Please design the joint between a breaker's moving copper stem and the flexible strap that follows it. It carries 630 A without a break and rides with the stem, 9 mm up at each closing and down again at each opening.

The origin is the stem's axis at its lower end. The stem is 24 across, with a keyway 5 wide down its front. The strap is a pack of copper foils, 40 wide and 6 thick, with an 11 mm hole for an M10 bolt. It stands upright behind the stem: its front face is 30 back, its hole 12 up.

A nut sits directly under the stem's end. Above, a fixed ring has its underside at 39 when the contacts are open. Take off 9 for the stroke and 3 for contact wear, and you may use heights from 0 to 27.

The joint has to stay tight through the shock of every operation and must come apart for assembly. The air around it is warm and dry. Quantity: 4,500 a year.

A split block grips the stem without any thread in the current path. I mill it from ETP copper and silver it, so that both joints keep a low resistance.

The block is 20 high, from 2 to 22 above the stem's end, which leaves 5 mm to the upper limit. The M10 hole runs through into the bore. Beside it and the keyway the block touches the stem over about (π × 24 − 5) × 20 − 79 = 1,330 mm². At the back it is 40 wide like the strap, with a flat of 36 between its rounded edges. Round the strap's 11 mm hole 36 × 20 − 95 = 625 mm² remain, so 630 A makes 1.0 A/mm².

In front, a 2 mm slit divides two jaws, together 24 wide. An M8 screw, 22 in front of the axis, passes one jaw with clearance and pulls on a thread in the other, which closes the bore on the stem. Between stem and strap there are 18 mm of copper, enough for the M10 thread.

CAD program (OpenSCAD, mm):

```openscad
// Stem clamp. The origin is on the stem's axis at the block's mid-height, 12 above the stem's lower end; x runs to the front, z up.

$fn = 96;

STEM_D = 24;
CLAMP_HIGH = 20;
CLAMP_REAR = -30;
CLAMP_BOLT_X = 22;
CLAMP_JAW = 12;
FOIL_WIDE = 40;
CLEAR_M8 = 9;  // ISO 273, medium
eps = 0.01;

slit = true;

function unit(v) = v / norm(v);
function xy(c) = [c[0], c[1]];

// Points of the arc that rounds corner c, between corners a and b.
function rounded(a, c, b, steps = 24) =
    let (
        back = unit(xy(a) - xy(c)),
        on = unit(xy(b) - xy(c)),
        half = acos(back * on) / 2,
        r = c[2],
        centre = xy(c) + unit(back + on) * r / sin(half),
        first = xy(c) + back * r / tan(half) - centre,
        start = atan2(first[1], first[0]),
        sweep = sign(cross(on, back)) * (180 - 2 * half)
    )
    [for (i = [0:steps])
        centre + r * [cos(start + sweep * i / steps), sin(start + sweep * i / steps)]];

// A face through corners [u, v, radius].
module outline(corners) {
    n = len(corners);
    polygon([
        for (k = [0:n - 1])
            each rounded(corners[(k + n - 1) % n], corners[k], corners[(k + 1) % n])
    ]);
}

// Corners on the side v > 0, and their twins.
function mirrored(half) = concat(
    half,
    [for (i = [len(half) - 1:-1:0]) [half[i][0], -half[i][1], half[i][2]]]
);

plan = mirrored([
    [CLAMP_REAR, FOIL_WIDE / 2, 2],
    [5, FOIL_WIDE / 2, 4],
    [13, CLAMP_JAW, 5.5],
    [CLAMP_BOLT_X + 9, CLAMP_JAW, 2]
]);

module clamp() {
    difference() {
        linear_extrude(CLAMP_HIGH, center = true)
            outline(plan);

        cylinder(d = STEM_D, h = CLAMP_HIGH + 2 * eps, center = true);

        if (slit)
            translate([0, -1, -CLAMP_HIGH / 2 - eps])
                cube([CLAMP_BOLT_X + 9 + eps, 2, CLAMP_HIGH + 2 * eps]);

        translate([CLAMP_BOLT_X, 0, 0]) {
            rotate([90, 0, 0])
                cylinder(d = CLEAR_M8, h = CLAMP_JAW + eps);
            rotate([-90, 0, 0])
                cylinder(d = 8, h = CLAMP_JAW + eps);
        }

        translate([CLAMP_REAR - eps, 0, 0])
            rotate([0, 90, 0])
                cylinder(d = 10, h = -CLAMP_REAR + eps);
    }
}

clamp();
```
